In a diffusion pump, oil vapour rises in a thin chimney. This nozzle sits in the chimney's side and fires a jet of vapour into a side arm. Distances are from the chimney's axis.

- Chimney: aluminium, 92 mm outside, 1.5 mm wall, with an 18 mm hole for this part.
- Side arm: in line with the hole, its mouth 44 mm wide at 73 mm, narrowing to 24 mm at 113 mm.
- Vapour at about 2 mbar and 300 °C; the jet should widen smoothly toward the arm.
- The chimney is lifted out for washing through a 135 mm hole with this part in place.
- It must stay tight and straight through heating and solvent washing, with no loose fasteners in the vacuum.
- 300 a year.

The wall is too thin for a thread, and screws could work loose in the vacuum. So the nozzle is turned with a plain tail, pushed through the hole and swaged over inside. Aluminium 6061 in the softer T4 temper lets the tail spread to a 20 mm bead without cracking, and expands with the chimney.

The shank is 17.9 mm thick and 2.6 mm long, more than the 1.5 mm wall: the chimney's inside curves back by 44.5 − √(44.5² − 10²) = 1.1 mm at the bead's edge.

Outside, a 24 mm body stands 17 mm proud. The throat is 14 mm, and the bore opens evenly to 21 mm, about 12° a side. The mouth ends at 63 mm, 10 mm short of the arm, so gas can join the jet there. Its corners lie √(63² + 12²) = 64 mm from the axis and pass the 135 mm hole.

The part in OpenSCAD (millimetres):

```openscad
// Ejector nozzle, as swaged; swaged = false gives the plain tail as turned.
// z = 0 is the shoulder on the chimney's outside, 46 mm from the chimney's axis;
// z points toward the side arm.

$fn = 96;

SLIP = 0.1;
JET_T = 1.5;
STACK_R = 44.5;
EJECTOR_R = 9;
EJECTOR_RIM = 12;
EJECTOR_L = 17;
EJECTOR_BORE = 7;
EJECTOR_MOUTH = 10.5;
BEAD_R = 10;
BEAD_H = 1.5;
swaged = true;

grip = STACK_R + JET_T - sqrt(pow(STACK_R, 2) - pow(BEAD_R, 2));
shank = EJECTOR_R - SLIP / 2;
tail_r = swaged ? BEAD_R : shank;
tail_h = BEAD_H * (pow(BEAD_R, 2) - pow(EJECTOR_BORE, 2))
    / (pow(tail_r, 2) - pow(EJECTOR_BORE, 2));

rotate_extrude()
    polygon([
        [EJECTOR_BORE, -grip - tail_h],
        [tail_r, -grip - tail_h],
        [tail_r, -grip],
        [shank, -grip],
        [shank, 0],
        [EJECTOR_RIM, 0],
        [EJECTOR_RIM, EJECTOR_L],
        [EJECTOR_MOUTH, EJECTOR_L],
        [EJECTOR_BORE, 0]
    ]);
```
